- Keeps two battery packs from jumping off their floor when a drone lands hard, and ties the bay's two sides together.
- The packs weigh 7.2 kg together. In the rebound of a 3 g landing they push up with 212 N.
- Positions: x aft from the nose, y from the middle, z from the ground.
- Pack tops lie at z = 375, from x = 785 to 965, middles at y = ±39. The roof's underside is at z = 379.
- A sponge pad, 20 × 140 × 6, is glued beneath it, from x = 945 to 965.
- Side plates: inner faces at y = ±80.1, 4 thick, with slots 20 long at x = 830 and 930.
- The packs' rear stop is 6 thick from x = 965.1; its tabs, 20 wide, come up at y = ±40.
- The frame ahead ends at x = 787.5. Aft, there is room to x = 1000.
- Yearly number: 60.

The pad lies 80 mm behind the packs' middle. In a rebound they therefore tip up and meet the roof's front edge too, so each end takes about half of the 212 N. I cut the roof by laser from 4 mm birch plywood, to be glued to the side plates and the stop.

Two tabs on each side enter the side plates, and the stop's tabs come up through two slots. The sheet runs on to x = 983, which leaves about 12 mm of wood behind those slots; ending it at the stop would leave them open.

Two windows of 120 × 48 mm lighten the middle. They run from x = 820 to 940, so the front edge keeps a strip 32 mm wide and the whole pad has solid wood above it. The 4 mm gap over the packs squeezes the 6 mm pad by a third, which stops rattle and still lets the packs slide.

The part in CadQuery (millimetres):

```python
"""Battery roof. x and y are the brief's; z = 0 is the roof's underside, 379 above the ground."""

import cadquery as cq

PORT, STARBOARD = -1, 1
SIDES = (PORT, STARBOARD)
BOND = 0.1
PLY = 4
THICK_PLY = 6
TAB = 20
HATCH_REAR = 785
MAIN_FRAME_X = HATCH_REAR - 3.5  # it lies across the hatch's seam
BAY_HALF = 80
ROOF_TAB_X = (830, 930)
STOP_TAB_Y = 40
PACK, PACK_X, PACK_Y = (180, 76, 135), 785, 39  # 12S4P lithium-ion packs, placed for balance

STOP_X = PACK_X + PACK[0] + BOND

front, rear = MAIN_FRAME_X + THICK_PLY + BOND, STOP_X + 18
thickness = PLY

outline = (
    cq.Workplane("XY")
    .center((front + rear) / 2, 0)
    .rect(rear - front, 2 * BAY_HALF)
    .extrude(thickness)
)
tabs = (
    cq.Workplane("XY")
    .pushPoints([(x, 0) for x in ROOF_TAB_X])
    .rect(TAB, 2 * (BAY_HALF + PLY))
    .extrude(thickness)
)
windows = (
    cq.Workplane("XY")
    .pushPoints([(sum(ROOF_TAB_X) / 2, side * PACK_Y) for side in SIDES])
    .rect(120, 48)
    .extrude(thickness)
    .edges("|Z")
    .fillet(15)
)
slots = (
    cq.Workplane("XY")
    .pushPoints([(STOP_X + THICK_PLY / 2, side * STOP_TAB_Y) for side in SIDES])
    .rect(THICK_PLY + 2 * BOND, TAB + 2 * BOND)
    .extrude(thickness)
)

result = outline.union(tabs).cut(windows).cut(slots)
```
